Design the right leg of a toy robot that lies folded face down and swings up 88 degrees. Distances are f forward and h up from the ankle's axis, and y outward from the toy's middle.

At the ankle, a bearing of 4.25 mm, split along its axis, spans y 34.4 to 36.3. A rack turns the leg: module 1, 20 degrees, pitch line at h -12, y 29.8 to 34.1, moving 18.4 mm forward. At the other end the belly offers two bosses for 2.3 x 6 mm tapping screws at f 81.4 and 73.4, y 13.8, faces at h -14.6, in a notch from y 9.5 to 18.1. The chest's floor is at h -8.7 above them, back to f 69.

A gearbox fills the middle to y 10 between f 27 and 38, narrowing to 4.2 at its front end at f 44; to 9.3 from f 27 back to f 8, and to 29.3 behind that. Its low apron spreads from f 26 back, as far as y 29.5 and up to h -4.2. The drum of the drive wheels, 31 mm across, turns in the middle at f 34, with its top at h -11.2. If a child holds the robot, the rack pushes with up to 17 N. The underside is the robot's visible front. 200,000 a year.

The gearbox lies between belly and ankle, so the leg cannot run straight. Thigh, knee and shin stand 17.8 mm from the middle, and a flat bridge near the ankle steps out to a strut at y 30.1 to 33, just outside the gearbox. The strut carries the ankle's 4 mm peg and nine teeth of a 24-tooth sector, enough for 88 degrees.

ABS is strong enough here and takes the silver look of the robot's front. At 17 N a tooth sees about 17 / (2.9 x 0.34) = 17 MPa. The bridge, 10 wide and 2.6 mm thick, carries 17 x 12 = 204 N mm in torsion, about 11 MPa.

The limbs are mouldings with 1.5 mm walls, open at the back, where nobody looks while the toy is folded. At the hip, a channel with a 2 mm floor takes both screws. Its side flanges run on into the thigh for stiffness, and stop 0.4 mm under the chest.

CAD program (CadQuery, mm):

```python
"""Leg right. x runs back from the toy's nose, y to its right and z up from the ground, so f is 122 - x and h is z - 29."""

import math
import cadquery as cq

THIN = 1.5
RIB_DRAFT = 0.6
CLEAR_D = 2.6
ANKLE = (122, 29)
ANKLE_D = 4
SECTOR_M, SECTOR_TEETH, SECTOR_IN, SECTOR_OUT = 1, 24, 30.1, 33
BELLY_RIM, HIP_LOW = 16.4, 14.4
HIP_END, HIP_FOOT, HIP_IN, HIP_OUT, HIP_TOP = 36.8, 53.2, 9.7, 17.9, 19.9  # the channel by which each leg is screwed to the belly
HIP_SCREWS = [(40.6, 13.8), (48.6, 13.8)]


def polar(r, angle):
    return r * math.cos(math.radians(angle)), r * math.sin(math.radians(angle))


def both(half):
    """A whole plan from its right half."""
    return [*half, *((x, -y) for x, y in reversed(half) if y)]


def rect(u0, u1, v0, v1):
    return [(u0, v0), (u1, v0), (u1, v1), (u0, v1)]


def inset(points, by):
    """The outline drawn in by so much, with mitred corners."""
    by *= math.copysign(1, sum(a[0] * b[1] - b[0] * a[1] for a, b in zip(points, points[1:] + points[:1])))
    out = []
    for before, here, after in zip(points[-1:] + points, points, points[1:] + points[:1]):
        a = (cq.Vector(here) - cq.Vector(before)).normalized()
        b = (cq.Vector(after) - cq.Vector(here)).normalized()
        mitre = (a + b) * (by / (1 + a.dot(b)))
        out.append((here[0] - mitre.y, here[1] + mitre.x))
    return out


def sewn(outlines):
    faces = [cq.Face.makeFromWires(cq.Wire.makePolygon(points, close=True)) for points in outlines]
    return cq.Workplane(obj=cq.Solid.makeSolid(cq.Shell.makeShell(faces)).fix())


def between(low, high):
    return sewn([low, high, *([a, b, d, c] for a, b, c, d in zip(low, low[1:] + low[:1], high, high[1:] + high[:1]))])


def block(u0, u1, v0, v1, h0, h1, draft=RIB_DRAFT):
    """A rectangle at height h0, extruded to h1; it narrows by the draft on the way."""
    near = rect(u0, u1, v0, v1)
    far = inset(near, abs(h1 - h0) * math.tan(math.radians(draft)))
    return between([(u, v, h0) for u, v in near], [(u, v, h1) for u, v in far])


def side(profile, h0, h1):
    """A side view, extruded from h0 to h1 out from the middle."""
    return cq.Workplane("XZ").workplane(offset=h0).polyline(profile).close().extrude(h1 - h0)


def slab(profile, half=60):
    """A side view, extruded across the whole width."""
    return side(profile, -half, half)


def walls(plan, z, draft, way=1):
    """Facets that rise (way 1) or hang (way -1) from the lines of a half plan that runs from nose to tail."""
    lean = math.tan(math.radians(draft))
    ways = [(cq.Vector(b) - cq.Vector(a)).normalized() for a, b in zip(plan, plan[1:])]
    return [((*a, z), (*b, z), (a[0] + w.y * lean, a[1] - w.x * lean, z + way)) for a, b, w in zip(plan, plan[1:], ways)]


def level(z):
    return (0, 0, z), (1, 0, z), (0, 1, z)


def across(a, b):
    """The facet through two points of the side view."""
    return (a[0], 0, a[1]), (a[0], 1, a[1]), (b[0], 0, b[1])


class Armour:
    """A faceted body, symmetric about y = 0. Each facet is three points of its right half; at the rims its shell is open."""

    def __init__(self, inside, facets, rims):
        self.planes = []
        for points in [*facets, *rims]:
            a, b, c = (cq.Vector(p) for p in points)
            normal = (b - a).cross(c - a).normalized()
            normal = normal * math.copysign(1, normal.dot(a - cq.Vector(inside[0], 0, inside[1])))
            sides = (1, -1) if abs(normal.y) > 1e-9 else (1,)
            self.planes += [(cq.Vector(normal.x, s * normal.y, normal.z), normal.dot(a), points in rims) for s in sides]

    def body(self, r):
        """The solid body with its edges rounded."""
        grown = self.room(r).val().shell([], r)
        return cq.Workplane(obj=cq.Solid.makeSolid(grown.outerShell())).intersect(self.room(-1, 0))

    def room(self, wall, past=1):
        """What a wall leaves inside; it runs on past the rims."""
        planes = [(n, d + past if rim else d - wall) for n, d, rim in self.planes]
        outlines = []
        for n, d in planes:
            plane = cq.Plane(origin=n * d, normal=n)
            points = [plane.toWorldCoords(p) for p in rect(-500, 500, -500, 500)]
            for m, e in planes:
                over = [m.dot(p) - e for p in points]
                kept = []
                for p, q, s, t in zip(points, points[1:] + points[:1], over, over[1:] + over[:1]):
                    if s < 1e-7:
                        kept.append(p)
                    if min(s, t) < -1e-7 and max(s, t) > 1e-7:
                        kept.append(p + (q - p) * (s / (s - t)))
                points = kept
            if len(points) > 2:
                outlines.append(points)
        return sewn(outlines)

    def under(self, x, y, way=1):
        """The facet's point and normal where the plumb line through x, y meets the top (way 1) or the underside (way -1)."""
        hits = [((d - n.x * x - n.y * y) / n.z, n) for n, d, _ in self.planes if n.z * way > 0.1]
        z, n = min(hits, key=lambda hit: hit[0] * way)
        return cq.Vector(x, y, z), n

    def plate(self, points, high=0.4, way=1):
        """A raised plate on the facet under its middle."""
        at, n = self.under(*(sum(c) / len(points) for c in zip(*points)), way)

        def lay(outline, lift):
            return [cq.Vector(x, y, at.z - (n.x * (x - at.x) + n.y * (y - at.y)) / n.z + lift * way) for x, y in outline]

        return between(lay(points, -0.6), lay(inset(points, 0.1 * high + 0.06), high))

    def rivets(self, spots, d=2, way=1):
        return [rivet(*self.under(x, y, way), d) for x, y in spots]


def rivet(at, normal, d=2):
    """A domed head, a quarter of its diameter high."""
    flat = cq.Plane(origin=at - normal * (3 * d / 8), normal=normal)
    return cq.Workplane(flat).sphere(5 * d / 8, angle1=0)


def involute(m, teeth, backlash, r):
    """Half the angle of a tooth at radius r, in degrees."""
    pressure, inv = math.radians(20), lambda a: math.tan(a) - a
    thick = m * math.pi / 2 - backlash
    return math.degrees(thick / (m * teeth) + inv(pressure) - inv(math.acos(min(1, m * teeth / 2 * math.cos(pressure) / r))))


def gear_sector(plane, m, teeth, backlash, first, count, addendum):
    """The outline of a spur gear's sector of so many teeth, with a tooth at the angle first."""
    pitch = m * teeth / 2
    root, tip = pitch - 1.25 * m, pitch + m * addendum
    foot = pitch * math.cos(math.radians(20))
    radii = (root, foot, (foot + tip) / 2, tip)
    outline = plane
    for k in range(count):
        middle = first + 360 * k / teeth
        rise = [polar(r, middle - involute(m, teeth, backlash, r)) for r in radii]
        fall = [polar(r, middle + involute(m, teeth, backlash, r)) for r in radii]
        outline = outline.lineTo(*rise[0]) if k else outline.moveTo(*rise[0])
        outline = (
            outline.lineTo(*rise[1])
            .threePointArc(rise[2], rise[3])
            .lineTo(*fall[3])
            .threePointArc(fall[2], fall[1])
            .lineTo(*fall[0])
        )
    return outline.close()


LEG_Y = 17.8
LEG_BACK = [(54, 25), (112, 38.6)]
THIGH = Armour(
    (70, 24),
    [
        *walls([(54.2, 0), (54.2, 4.6), (60, 7.4), (80, 8), (86, 6.4), (86, 0)], 32, 2, -1),
        across((58, HIP_LOW), (68.5, 18)),
        across((68.5, 18), (84, 18.4)),
        level(HIP_LOW),
        ((62, 7.2, 20.6), (80, 7.7, 22.6), (80, 4, 18.3)),
        across((83.6, 18.4), (86, 21.4)),
    ],
    [across(*LEG_BACK)],
)
KNEE = Armour(
    (88, 27),
    [
        *walls([(81, 0), (81, 6.8), (97, 6.8), (97, 0)], 35, 2, -1),
        level(20.4),
        ((84, 6.4, 24), (92, 6.4, 25.6), (88, 3, 20.4)),
        across((91, 20.4), (94.4, 25.4)),
    ],
    [across(*LEG_BACK)],
)
SHIN = Armour(
    (102, 32),
    [
        *walls([(91, 0), (91, 6.5), (106, 7.8), (112, 6.6), (112, 0)], 38, 2, -1),
        level(25.4),
        ((94, 6.4, 28.4), (106, 7.4, 29), (100, 4, 25.4)),
    ],
    [across(*LEG_BACK)],
)


def strut_side(out):
    """The room between the left strut's inner face and so far out."""
    return block(96, 138, -out, -SECTOR_IN, 40, 14)


def hip_channel():
    """The inside of the left leg's hip lug."""
    return block(HIP_END - 1, 58.5, THIN - HIP_OUT, -HIP_IN - THIN, BELLY_RIM, 30, -RIB_DRAFT)


def make_leg_left():
    """Thigh, knee and shin are open at the back; a strut carries the toothed sector and the ankle peg."""
    (x0, z0), (x1, z1) = LEG_BACK
    hip, *back = [(x, z0 + (x - x0) * (z1 - z0) / (x1 - x0)) for x in (60, 99, 109)]
    bridge = [*back, *((x, z - 2.6) for x, z in back[::-1])]

    leg = THIGH.body(0.9).union(KNEE.body(0.9)).union(SHIN.body(0.9))
    for detail in [
        *THIGH.rivets([(x, y) for x in (75, 81) for y in (-2.2, 2.2)], 1.4, -1),
        KNEE.plate(rect(86.4, 90, -1, 1), 0.5, -1),
        THIGH.plate(both([(59.6, 1.2), (63, 3.4), (67.6, 3.4)]), 0.6, -1),
        SHIN.plate(rect(98, 109, -2.6, 2.6), 0.4, -1),
    ]:
        leg = leg.union(detail)
    leg = leg.translate((0, -LEG_Y, 0))

    # hip lug, whose flanges run on into the thigh
    lug = block(HIP_END, 61, -HIP_OUT, -HIP_IN, HIP_LOW, 27, -RIB_DRAFT).intersect(
        slab([(30, HIP_LOW), (58, HIP_LOW), (hip[0], HIP_LOW + 0.8), hip, (x0, z0), (HIP_FOOT, HIP_TOP), (30, HIP_TOP)])
    )
    leg = leg.union(lug).union(side(bridge, LEG_Y + 6, SECTOR_IN + 1))

    flange = slab([(50, 14), (66, 14), (66, 19), (hip[0], 24), (50, 24)]).intersect(
        block(50, 67, -HIP_OUT, THIN - HIP_OUT, 25, HIP_LOW, -RIB_DRAFT)
    )
    for limb in (THIGH, KNEE, SHIN):
        leg = leg.cut(limb.room(THIN).translate((0, -LEG_Y, 0)).cut(flange))
    screws = cq.Workplane("XY", origin=(0, 0, 13)).pushPoints([(x, -y) for x, y in HIP_SCREWS]).circle(CLEAR_D / 2).extrude(4)
    leg = leg.cut(hip_channel()).cut(screws)

    strut = side([*back, (ANKLE[0] + 3, ANKLE[1] + 4), (ANKLE[0] - 2, ANKLE[1] - 5), (back[0][0], 30.6)], 28, SECTOR_OUT)
    ankle = cq.Workplane("XZ", origin=(ANKLE[0], 0, ANKLE[1]))
    sector = gear_sector(ankle.workplane(offset=28), SECTOR_M, SECTOR_TEETH, 0.2, 255, 9, 0.95).extrude(SECTOR_OUT - 28)
    hub = ankle.workplane(offset=28).circle(6).extrude(SECTOR_OUT - 28)
    peg = ankle.workplane(offset=34.1).circle(ANKLE_D / 2).extrude(36.3 - 34.1)
    high = 34.1 - SECTOR_OUT
    shoulder = cq.Solid.makeCone(
        3.5,
        3.5 - high * math.tan(math.radians(10)),
        high,
        cq.Vector(ANKLE[0], -SECTOR_OUT, ANKLE[1]),
        cq.Vector(0, -1, 0),
    )
    return (
        leg.union(sector.union(strut).union(hub).intersect(strut_side(40)))
        .union(cq.Workplane(obj=shoulder))
        .union(peg)
    )


result = make_leg_left().mirror("XZ")
```
